- Grips a robot's lead bundle at either side of its shoulder joint, so that the joint's 235 degrees of motion never pull on the plugs.
- It squeezes a split rubber block 32 mm wide, 17.4 mm high and 12 mm long between end lips. The lips stand 1.5 mm proud at the sides and about 1 mm at the top.
- Datum: the flat seat under the block, midway between two M4 threads 46 mm apart and at least 7 mm deep. The seat is at least 64 mm long in that direction.
- A cover's inner face lies 19.5 mm above the seat.
- The bundle tugs both ways along its length. Dry, indoors.
- Must open for a change of leads.
- Two per robot: 600 a year.

A hat-shaped strip does the whole job: it surrounds the block on three sides, and the seat closes the fourth. It is laser cut from 1 mm DC01, bent four times, tumbled so that no edge cuts the rubber, and zinc plated.

Inside it measures 32 by 17 mm, so the screws squeeze the 17.4 mm block by 0.4. Its 12 mm breadth drops between the block's lips, which stop the block sliding through under a tug.

Over the strip the height is 18 mm, 1.5 under the cover. The feet make it 58 mm long, within the seat. With the holes 46 mm apart, an M4 button head clears the bend by about 1 mm. Two screws open it.

The model, in build123d:

```python
"""Cable saddle."""

from build123d import *

WORLD = Location()  # on the seat, midway between its two threads
CLEARANCE = {3: 3.4, 4: 4.5, 5: 5.5, 6: 6.6, 10: 11}
SADDLE_T = 1
SADDLE = (32, 17, 12)
SADDLE_HOLES = 46


def pair(at, width):
    return [at * Pos(i * width / 2, 0) for i in (-1, 1)]


def bent_strip(line, thick, breadth, plane):
    """A strip along its middle line, bent to an inside radius of one thickness."""
    with BuildSketch() as section:
        with BuildLine():
            FilletPolyline(*line, radius=1.5 * thick)
        trace(line_width=thick)
    extrude(plane * section.sketch, breadth / 2, both=True)


def hat_line(width, height, thick, end, lean=0):
    side, low, high = (width + thick) / 2, thick / 2, height + thick / 2
    return [(-end, low), (-side, low), (lean - side, high), (side - lean, high), (side, low), (end, low)]


SADDLE_LINE = hat_line(*SADDLE[:2], SADDLE_T, SADDLE_HOLES / 2 + 6)

with BuildPart() as saddle:
    bent_strip(SADDLE_LINE, SADDLE_T, SADDLE[2], Plane.XZ)
    with Locations(*pair(WORLD, SADDLE_HOLES)):
        Hole(CLEARANCE[4] / 2, 2 * SADDLE_T)

result = saddle.part
```
